Between a turning stem and a rubber diaphragm that must not twist sits the compressor. Datum: the lowest point of its pressing face, z up.

- Diaphragm: back is a sphere of R31.5. Central boss 16 in diameter, top at 4.5. Stud: collar 6 in diameter up to 5.5, M4 thread from 6.6 to 12.
- Stem: button 13 in diameter and 2.7 thick, underside at 13, on an 8 mm neck; a collar follows at 19. It must hook in from the side.
- Bonnet: guide room 31 x 37, its corners cut away by four arcs of R27 centred at (±29.5, ±25.5).
- Push 1,500 N, pull 285 N, friction torque 1 N m from the button; travel 9 mm.
- Greased, damp air, up to 90 °C.
- Only catalogue cutters may be used.
- 3,000 a year.

The guide room already has the shape of four ribs, so the part takes the same outline with 0.6 mm of play. Its wings stop it from turning: 1 N m on the long pair, 17.9 mm out, is only 28 N each. Investment casting in 304 gives these curved flanks without milling.

The pressing face is a sphere of R31.5, with its edges rounded 0.6 where they touch rubber. The wings are 12 mm high. A round boss of 20.5 mm rises from them to 18 mm, 1 mm short of the stem's collar.

The T-slot is cut in the boss, 13.5 x 3 mm for a catalogue keyseat cutter, with a 9 mm mouth. Its floor at 13 mm lies above the wings, so the cutter runs out freely to one side. Lips 2 mm thick take the pull.

From below, a 16.4 mm recess takes the rubber boss and a 7 mm pocket clears the collar. That leaves 5.8 mm of M4 thread.

The model, in CadQuery:

```python
"""Compressor."""

import cadquery as cq

CAST_R = 0.8
LAND_Z = 12
SEAT_R = 36
SEAT_DEPTH = 5.5
DIAPHRAGM_T = 4.5  # as clamped
BOSS_D = 16
BOSS_TOP = 3.5
BOSS_CHAMFER = 1
BOSS_PLAY = 0.2
STUD_D = 4
TOWER_X, TOWER_Y = 35, 41
FLANK_R, FLANK_X, FLANK_Y = 25, 59, 51  # hollow flanks, and the spacing of their centres
TOWER_R = 1.2  # corners and roots of the ribs
BONNET_WALL = 2
GUIDE_PLAY, WING_H, WING_EDGE_R = 0.6, 12, 0.6
COMPRESSOR_D, COMPRESSOR_H, POCKET_D, POCKET_TOP = 20.5, 18, 7, 7.2
SLOT_FLOOR, SLOT_W, SLOT_H, SLOT_MOUTH = 13, 13.5, 3, 9  # for a DIN 850 keyseat cutter
CREST_Z = LAND_Z - SEAT_DEPTH
COMPRESSOR_Z = CREST_Z + DIAPHRAGM_T
BOSS_SEAT = LAND_Z + BOSS_TOP - COMPRESSOR_Z


def tower_outline(inset=0):
    """The four-ribbed section of the bonnet, of the room in it, and of the compressor."""
    return (
        cq.Sketch()
        .rect(TOWER_X - 2 * inset, TOWER_Y - 2 * inset)
        .rarray(FLANK_X, FLANK_Y, 2, 2)
        .circle(FLANK_R + inset, mode="s")
        .reset()
        .vertices()
        .fillet(TOWER_R)
        .reset()
    )


def compressor_casting():
    crown_r = SEAT_R - DIAPHRAGM_T
    return (
        cq.Workplane("XY")
        .placeSketch(tower_outline(BONNET_WALL + GUIDE_PLAY))
        .extrude(WING_H)
        .intersect(cq.Workplane("XY", origin=(0, 0, crown_r)).sphere(crown_r))
        .faces("%SPHERE")
        .edges()
        .filter(lambda e: e.Center().z > 2)
        .fillet(WING_EDGE_R)
        .union(
            cq.Workplane("XY", origin=(0, 0, WING_H))
            .circle(COMPRESSOR_D / 2)
            .extrude(COMPRESSOR_H - WING_H)
        )
        .edges(cq.selectors.NearestToPointSelector((0, 0, WING_H)))
        .fillet(CAST_R)
        .cut(cq.Workplane("XY").circle(BOSS_D / 2 + BOSS_PLAY).extrude(BOSS_SEAT))
        # mouth and seat of the bore: the circles centred on the axis
        .edges(cq.selectors.BoxSelector((-1, -1, 0.5), (1, 1, BOSS_SEAT + 0.5)))
        .chamfer(BOSS_CHAMFER)
        # clears the stud's collar and run-out
        .cut(cq.Workplane("XY").circle(POCKET_D / 2).extrude(POCKET_TOP))
    )


compressor = compressor_casting()
for width, height in ((SLOT_W, SLOT_H), (SLOT_MOUTH, COMPRESSOR_H)):  # T-slot, open toward +x
    compressor = compressor.cut(
        cq.Workplane("XY", origin=(0, 0, SLOT_FLOOR))
        .center(COMPRESSOR_D / 2, 0)
        .slot2D(COMPRESSOR_D + width, width)
        .extrude(height)
    )
compressor = compressor.cut(cq.Workplane("XY").circle(STUD_D / 2).extrude(COMPRESSOR_H))

result = compressor
```
